At one end of a rolling chain cradle, this part ties the outer end of a wheel's axle to a second axle, and stops the wheel from sliding off. Both axles are 40 mm in diameter and end in the same plane. Taking the wheel's axle as origin, the second lies 430 mm toward the cradle's middle and 140 mm lower.

The wheel turns 2.5 mm inside that plane, in a bore of 40.5 mm. It stands on the chain beneath it, so only a sideways push arrives here: allow one wheel's weight, 200 N. The chain bends round the axle at a radius of 338 mm and runs on level, 338 mm above and below it. A trough's walls start 232 mm below the axle. Eight pieces a year.

Nothing here needs depth, so the bracket is a flat plate, laser-cut from 4 mm mild steel. One M8 button screw goes into the end of each axle. With two fixings the plate can't turn, and it covers the wheel's bore, which keeps the wheel on.

The outline is a five-sided plate with 20 mm corners, 760 mm long and 505 mm high. It has to stay out of the chain's way: its highest corner is 305 mm above the axle, and the corners on the bend's side lie within the 338 mm radius. The lower edge, 200 mm below the axle, passes 32 mm above the trough's walls. The long upper edge slopes down toward the second axle.

The model, in FreeCAD:

```python
"""Axle bracket."""

import FreeCAD as App
import Part
from FreeCAD import Vector

CLEAR = 9  # M8

SHEET = 4
AXLE_BRACKET, BRACKET_TIE = [(-270, -200), (490, -200), (490, -130), (-50, 310), (-270, 150)], (430, -140)

corners = AXLE_BRACKET
thickness = SHEET
holes = [(0, 0), BRACKET_TIE]
corner = 20

outline = Part.makePolygon([Vector(x, y, 0) for x, y in corners + corners[:1]])
plate = Part.Face(outline).extrude(Vector(0, 0, thickness))
plate = plate.makeFillet(corner, [e for e in plate.Edges if e.BoundBox.ZLength > thickness / 2])
plate = plate.cut([Part.makeCylinder(CLEAR / 2, thickness + 2, Vector(x, y, -1)) for x, y in holes])

result = plate
Part.show(result)
```
